It centres and carries the rotor of a small fan motor. Drive torque doesn't pass through it. Heights are from the wheel's underside.

- Bearings: two 6000, bore 10 mm, 8 wide, undersides at 36.5 and 88.1, with a loose spacer between. A size 7 retaining ring (DIN 6799) holds them from above.
- Bearing housing: a lip with a 23 mm bore under the lower bearing. The shaft enters from above.
- Rotor cup: hole 10.03 mm, floor from 23 to 24.85, clamped upward by an M10 nut (8.4 high) and a 2.2 mm washer.
- Cap above: underside at 99. It should catch the shaft after about 0.3 mm of lift. A wave washer in the 2.9 mm between it and the upper bearing's outer ring gives the preload.
- While the nut is turned, the shaft must be held from its upper end.
- Loads: 14 N weight, 5 N air thrust, 73 N preload; 3,600 rpm.
- 20,000 a year.

Loads are small, so the fits decide the shape. I turn the shaft from C45 bar and grind both bearing seats between centres. They measure 10.004 mm for a light press, and the shaft is 9.8 mm between them, so the lower bearing slides most of the way.

A collar of 18 × 3 mm gives the cup a broad face and still passes the 23 mm lip. Above it a 13 mm shoulder stops the lower bearing. Below it a plain 10 mm shank centres the cup, so the M10 thread must stop short of the cup's floor at 23. The threaded end runs down to height 10, past the nut. The upper end stops at 98.7, 0.3 mm under the cap.

A hexagon socket for a 4 mm key, 6 mm deep, holds the shaft during tightening. The retaining ring's 7 mm groove lies round that socket and leaves only 1.2 mm of steel at its corners. This is the weak spot, so the nut needs a torque limit.

The part in CadQuery (millimetres):

```python
"""Shaft."""

import cadquery as cq
from math import cos, radians, tan

TUBE_Z = 34.5
TUBE_TOP = 99
LIP_T = 2
CUP_Z = 20
CUP_T = 2
CUP_FACING = 0.15
DIMPLE_H = 3
RAMP = 1  # length of the tapers that lead onto seats
SHAFT_D = 10
BEARING_W = 8
JOURNAL_D = SHAFT_D + 0.004
WAVE_ROOM = 2.9
END_FLOAT = 0.3  # under a knock the shaft meets the cap before the wave washer takes a set
BEARINGS_Z = (TUBE_Z + LIP_T, TUBE_TOP - WAVE_ROOM - BEARING_W)
SPACER_Z = BEARINGS_Z[0] + BEARING_W
SEAT_Z = CUP_Z + DIMPLE_H
COLLAR_Z = SEAT_Z + CUP_T - CUP_FACING
COLLAR_D, COLLAR_H, SHOULDER_D, WAIST_D = 18, 3, 13, 9.8
COLLAR_TOP = COLLAR_Z + COLLAR_H
WAIST_Z = (SPACER_Z + 1, BEARINGS_Z[1] - 1)  # where the seats of shaft and tube end
SHAFT_Z = 10
THREAD_D = 10  # also the shank in the cup's hole, which stays plain
SHAFT_TOP = TUBE_TOP - END_FLOAT
THREAD_CHAMFER, END_CHAMFER, CENTRE_DEPTH = 1, 0.5, 2
KEY_AF, KEY_DEPTH, KEY_DRILL, KEY_DRILL_DEPTH, KEY_CENTRE_DEPTH = 4.05, 6, 4.1, 8, 4.5  # for a 4 mm key, ISO 2936
RELIEF_D, RELIEF_W = 9.6, 1.4  # run-out for the grinding wheel
CLIP_Z = BEARINGS_Z[1] + BEARING_W
CLIP_GROOVE_D = 7
CLIP_GROOVE_W = 0.95


def lean(height, angle):
    return height * tan(radians(angle))


profile = [
    (0, SHAFT_Z),
    (THREAD_D / 2, SHAFT_Z), (THREAD_D / 2, COLLAR_Z),
    (COLLAR_D / 2, COLLAR_Z), (COLLAR_D / 2, COLLAR_TOP),
    (SHOULDER_D / 2, COLLAR_TOP), (SHOULDER_D / 2, BEARINGS_Z[0]),
    (RELIEF_D / 2, BEARINGS_Z[0]), (RELIEF_D / 2, BEARINGS_Z[0] + RELIEF_W),
    (JOURNAL_D / 2, BEARINGS_Z[0] + RELIEF_W), (JOURNAL_D / 2, WAIST_Z[0]),
    (WAIST_D / 2, WAIST_Z[0] + RAMP), (WAIST_D / 2, WAIST_Z[1] - RAMP),
    (JOURNAL_D / 2, WAIST_Z[1]), (JOURNAL_D / 2, CLIP_Z),
    (CLIP_GROOVE_D / 2, CLIP_Z), (CLIP_GROOVE_D / 2, CLIP_Z + CLIP_GROOVE_W),
    (JOURNAL_D / 2, CLIP_Z + CLIP_GROOVE_W), (JOURNAL_D / 2, SHAFT_TOP),
    (0, SHAFT_TOP),
]
shaft = (
    cq.Workplane("XZ")
    .polyline(profile).close()
    .revolve(360, (0, 0), (0, 1))
    .faces("<Z").edges().chamfer(THREAD_CHAMFER)
    .faces(">Z").edges().chamfer(END_CHAMFER)
)
for z, direction, depth in ((SHAFT_Z, 1, CENTRE_DEPTH), (SHAFT_TOP, -1, KEY_CENTRE_DEPTH)):
    centre = cq.Solid.makeCone(lean(depth, 30), 0, depth, cq.Vector(0, 0, z), cq.Vector(0, 0, direction))
    shaft = shaft.cut(cq.Workplane(obj=centre))

# A key in this socket holds the shaft while the nut is turned
top = cq.Workplane("XY", origin=(0, 0, SHAFT_TOP))
shaft = shaft.cut(top.circle(KEY_DRILL / 2).extrude(-KEY_DRILL_DEPTH))
shaft = shaft.cut(top.polygon(6, KEY_AF / cos(radians(30))).extrude(-KEY_DEPTH))

result = shaft
```
